Catch whatever leaks from the flow cell, the waste joints and a drain pipe inside a liquid-handling analyser, and pass it to a hose. It carries no load but its liquid: salt buffer, dilute acid or bleach.

Datum: the frame's flat seat is z 0, x 0 is the instrument's middle, and y runs rearward from a row of two M4 nuts in the seat, at x -28.5 and 24.

- The cell drips through an opening at x -16 to -2, y 74 to 96.
- The waste joints hang over x -33 to -25, y -36 to -5.
- The pipe ends at x 20, y -32, z 15.
- The hose, 6 mm inside, comes from the right and drops at x 78, y 13.

Walls stand at x ±36 forward of y 2; behind that the left wall is at -53. The front wall is at y -46, the optics' cover at y 102. Nothing may rise above z 15. We build 40 instruments a year.

Three sources lie far apart, and the room between the walls narrows toward the front. So the tray is 78 mm wide under the cell and runs forward as a 71 mm tongue to y -45, under pipe and waste joints.

It is powder printed in PA12 and sealed with paint, since sintered nylon can weep. Printing gives the stepped outline, the screw posts and the spout in one piece. Walls and floor are 2 mm. At 12 mm high, the rim stays 3 mm below the pipe's end and the tray holds nearly 90 ml, up to the tops of its screw posts, if the hose is blocked.

The spout has a 4 mm bore whose lowest line is level with the floor, so no step holds liquid back. It reaches 13 mm out to the right for the hose. It is 6 mm outside, the same as the hose's bore, so a plain spout would grip nothing and the hose could slip off. A ridge near its end, 7 mm across, stretches the hose by 1 mm and holds it; the ridge slopes down toward the tip, so that the hose pushes on easily. The floor itself is flat, and surface tension can hold a layer up to about 3 mm deep on it, or 30 ml, which stays behind to be wiped.

The two screws pass through posts 11 mm high, which keep their holes above the liquid until the tray is nearly full.

The part in build123d (millimetres):

```python
"""Drip tray. Lies under the cell, the drain pipe and the waste joints; a hose on its spout leads leaks away.
Drawn in its place in the instrument: the frame's seat is at z 228 here, and the row of nuts at y -118."""

from build123d import *

WALL = 4
COLUMN_Z = (34, 228)
DRIP_HALF, DRIP_Y, DRIP_H, DRIP_WALL, DRIP_TONGUE, DRIP_SCREWS = 39, (-113, -18), 12, 2, (35.5, -163), [(-28.5, -118), (24, -118)]  # tongue: half width, front
SPOUT_Y = -105
SPOUT = (4, 6, 13)  # bore, outside, length
SPOUT_RIDGE = (7, 3, 9)  # holds the hose: across, long, distance from the tray's side
COARSE = {3: 4, 4: 4.8}  # where bent, moulded or printed pieces meet
X, Y, Z = Vector(1, 0, 0), Vector(0, 1, 0), Vector(0, 0, 1)
CUT = Mode.SUBTRACT
STANDING = (Align.CENTER, Align.CENTER, Align.MIN)


def facing(at, way, x_dir=None):
    """A place whose z axis points along way."""
    return Plane(origin=at, x_dir=x_dir, z_dir=way).location


def posts(places, way, d, length, mode=Mode.ADD):
    """Cylinders that start at places and run along way."""
    with Locations(*[facing(at, way) for at in places]):
        return Cylinder(d / 2, length, align=STANDING, mode=mode)


def holes(places, way, d, depth, lead_in=0):
    """Holes that start at places and run along way, with a chamfer at the mouth."""
    posts(places, way, d, depth, CUT)
    if lead_in:
        with Locations(*[facing(at, way) for at in places]):
            Cone(d / 2 + lead_in, d / 2, lead_in, align=STANDING, mode=CUT)


def level(points, z):
    return [(x, y, z) for x, y in points]


def outline(corners, plane=Plane.XY):
    """A polygon whose corners are (u, v) or (u, v, radius)."""
    with BuildSketch() as sketch:
        Polygon(*[c[:2] for c in corners], align=None)
        for c in corners:
            if len(c) == 3:
                fillet(sketch.vertices().sort_by_distance((*c[:2], 0))[0], c[2])
    face = sketch.face()
    return plane * (face if face.normal_at().Z > 0 else -face)


def slab(corners, axis, limits, mode=Mode.ADD):
    """An outline in (y, z), (x, z) or (x, y), drawn out between two limits along X, Y or Z."""
    plane = Plane.YZ.offset(min(limits)) if axis == X else Plane.XZ.offset(-max(limits)) if axis == Y else Plane.XY.offset(min(limits))
    return extrude(outline(corners, plane), abs(limits[1] - limits[0]), mode=mode)


floor, top, (front, rear), (tongue, tip) = COLUMN_Z[1], COLUMN_Z[1] + DRIP_H, DRIP_Y, DRIP_TONGUE
spout = (DRIP_HALF - DRIP_WALL, SPOUT_Y, floor + DRIP_WALL + SPOUT[0] / 2)
with BuildPart() as tray:
    for inset, mode in ((0, Mode.ADD), (DRIP_WALL, CUT)):
        half = [(tongue - inset, tip + inset, WALL - inset), (tongue - inset, front + inset), (DRIP_HALF - inset, front + WALL + inset), (DRIP_HALF - inset, rear - inset, WALL - inset)]
        slab(half + [(-x, *more) for x, *more in reversed(half)], Z, (floor + inset, top), mode)  # the tongue lies between the walls at x ±36
    posts(level(DRIP_SCREWS, floor), Z, 11, DRIP_H - 1)
    holes(level(DRIP_SCREWS, floor), Z, COARSE[4], DRIP_H)
    posts([spout], X, SPOUT[1], DRIP_WALL + SPOUT[2])
    with Locations(facing((DRIP_HALF + SPOUT_RIDGE[2], *spout[1:]), X)):  # the ridge slopes down toward the tip
        Cone(SPOUT_RIDGE[0] / 2, SPOUT[1] / 2, SPOUT_RIDGE[1], align=STANDING)
    holes([spout], X, SPOUT[0], DRIP_WALL + SPOUT[2])

result = tray.part
```
